A 26 g lithium pouch pack is strapped up against the underside of a quadcopter's main plate, and screw heads there would dent it. Put something between them.

Measured from the plate's centre, nose toward -y: the pack is 17 mm wide and runs from y = -26 to y = 32. The plate's tail ends at y = 28.5. Pan heads 4 mm across and 1.6 mm high stand at (±6, 20) and (±10, ±10). The strap rises past the pack at x = ±8.5 and is drawn tight by hand. The craft lands on its pack, and the pack slides out lengthwise after each flight while your part stays on the plate. We build 3,000 craft a year.

The pouch needs a soft, even bed that stays on the plate when the pack slides out. Self-adhesive foam does both, and a flat piece is simply die-cut from sheet.

It is 4 mm thick. Over a 1.6 mm screw head, 2.4 mm of foam is left to take the strap's pull and the landings.

The width is 16.5 mm, which keeps each edge 0.25 mm inside the strap. The length is 54 mm. Placed with its centre at y = 1, the pad starts level with the pack's front end and stops at y = 28, half a millimetre before the plate's tail, so it doesn't overhang the plate. It covers the two heads at y = 20 fully and reaches the inner edges of the four at x = ±10. The corners are rounded to 2 mm, so that they don't lift as the pack slides past.

CAD program (CadQuery, mm):

```python
"""Battery pad."""

import cadquery as cq

PAD_W = 16.5
PAD_L = 54
PAD_T = 4
FOAM_R = 2
width = PAD_W
length = PAD_L
thickness = PAD_T

foam = (
    cq.Workplane("XY")
    .rect(width, length)
    .extrude(thickness)
    .edges("|Z")
    .fillet(FOAM_R)
)

result = foam
```
